- The fastest pinion on a servo's standing pins: it carries a thin wheel and drives the next one. 20,000 a year.
- Runs on a fixed, hardened 2.00 mm pin at up to 5,450 rpm, greased once for life.
- Datum: face of the brass flange below it, z = 0. Another gear on the same pin starts at z = 3.7; both need end play.
- Carried wheel: aluminium, 13.6 mm across, from z = 0.2 to 1.4. It must turn with the pinion.
- Driven wheel: 49 teeth, module 0.3, 20 degrees, profile shift -0.4, from z = 1.8 to 3.3, centres 9.0 mm apart.
- Torque at stall 30 N mm, which is 18 N at the teeth.
- The running bore must keep its size when the wheel is fitted.

Centres of 9.0 mm and a 49-tooth wheel fix 11 teeth. A profile shift of +0.4 matches the wheel and raises the root to 2.79 mm. That leaves 0.39 mm over the bore, against 0.27 without it.

The pinion is its own bearing, at 0.57 m/s on the pin, so it is phosphor bronze with a bore reamed to 2.01 mm. The load there is light: at most 25 N on 2 x 3.5 mm, under 4 MPa.

The teeth are hobbed over the full length. At the lower end they are turned down from 4.14 to 3.6 mm, which makes a spline for the wheel and a shoulder for it to sit on. The spline carries 30 N mm at about 5 MPa. It is a loose fit for bonding, as a press fit would close the bore. The end stands 0.1 mm below the wheel, so only a small 2.7 mm face rubs on the flange.

CAD program (build123d, mm):

```python
"""First pinion. Here z = 0 is the shoulder at the top of the wheel's seat, 1.4 mm above the brass flange's face."""

from math import acos, cos, pi, radians, sin, tan
from typing import NamedTuple
from build123d import *

class Teeth(NamedTuple):
    """Involute teeth; thinning is this gear's share of the backlash."""
    module: float
    count: int
    shift: float
    thinning: float = 0.02

    @property
    def tip_d(self):
        return self.module * (self.count + 2 + 2 * self.shift)

    @property
    def root_d(self):
        return self.module * (self.count - 2.5 + 2 * self.shift)


class Stub(NamedTuple):
    """A pinion's teeth, turned down to d, as the spline through which its wheel drives it; bore is the wheel's minor diameter."""
    teeth: Teeth
    d: float
    bore: float

    @property
    def thrust_d(self):
        return round(self.teeth.root_d - 0.1, 1)


PRESSURE_ANGLE = 20
SHIFT = 0.4
FIRST_PINION = Teeth(0.3, 11, SHIFT)
RUNNING_BORE = 2.01
HUB_PROUD = 0.1
BREAK = 0.1
FIRST_FACE = 1.2
FIRST_STUB = Stub(FIRST_PINION, 3.6, 3.0)
STUB_LEAD = 0.25
FIRST_PINION_L = 2.2


def level(z):
    return Plane.XY.offset(z)


def flank(teeth, steps=4):
    """Radius and half angle along one involute flank, from its foot to its tip."""
    angle = radians(PRESSURE_ANGLE)
    base_r = teeth.module * teeth.count / 2 * cos(angle)
    half = (pi / 2 + 2 * teeth.shift * tan(angle) - teeth.thinning / teeth.module) / teeth.count + tan(angle) - angle
    start = max(base_r, teeth.root_d / 2)
    radii = [start + (teeth.tip_d / 2 - start) * (k / steps) ** 1.5 for k in range(steps + 1)]
    return [(r, half - tan(acos(base_r / r)) + acos(base_r / r)) for r in radii]


def polar(r, angle):
    return r * cos(angle), r * sin(angle)


def toothed(teeth):
    """A gear's outline, with a tooth on +X."""
    side, pitch = flank(teeth), 2 * pi / teeth.count
    (foot_r, foot), (tip_r, tip), root_r = side[0], side[-1], teeth.root_d / 2
    with BuildSketch() as sketch:
        with BuildLine():
            for at in (k * pitch for k in range(teeth.count)):
                for way in (-1, 1):
                    Spline([polar(r, at + way * a) for r, a in side])
                    if foot_r > root_r:
                        Line(polar(root_r, at + way * foot), polar(foot_r, at + way * foot))
                ThreePointArc(polar(tip_r, at - tip), polar(tip_r, at), polar(tip_r, at + tip))
                ThreePointArc(polar(root_r, at + foot), polar(root_r, at + pitch / 2), polar(root_r, at + pitch - foot))
        make_face()
    return sketch.sketch


def turned(points):
    """A solid of revolution about Z from (diameter, height) corners."""
    with BuildPart() as part:
        with BuildSketch(Plane.XZ):
            Polygon(*[(d / 2, z) for d, z in points], align=None)
        revolve(axis=Axis.Z)
    return part.part


def pinion_outline(stub, length, stub_l):
    """A pinion's blank as (diameter, height): thrust face, lead-in, stub, shoulder at z = 0, and full teeth."""
    end = -stub_l - HUB_PROUD
    return [(stub.thrust_d, end), (stub.d, end + STUB_LEAD), (stub.d, 0), (stub.teeth.tip_d, 0), (stub.teeth.tip_d, length)]


stub = FIRST_STUB
length = FIRST_PINION_L
stub_l = FIRST_FACE

outline, end, beyond = toothed(stub.teeth), -stub_l - HUB_PROUD, stub.teeth.tip_d + 1
waste = turned([*pinion_outline(stub, length, stub_l)[:3], (beyond, 0), (beyond, end)])
with BuildPart() as part:
    with BuildSketch(level(end)):
        add(outline)
    extrude(amount=length - end)
    add(waste, mode=Mode.SUBTRACT)
    with Locations((0, 0, length)):
        CounterSinkHole(RUNNING_BORE / 2, RUNNING_BORE / 2 + 2 * BREAK, counter_sink_angle=90)

result = part.part
```
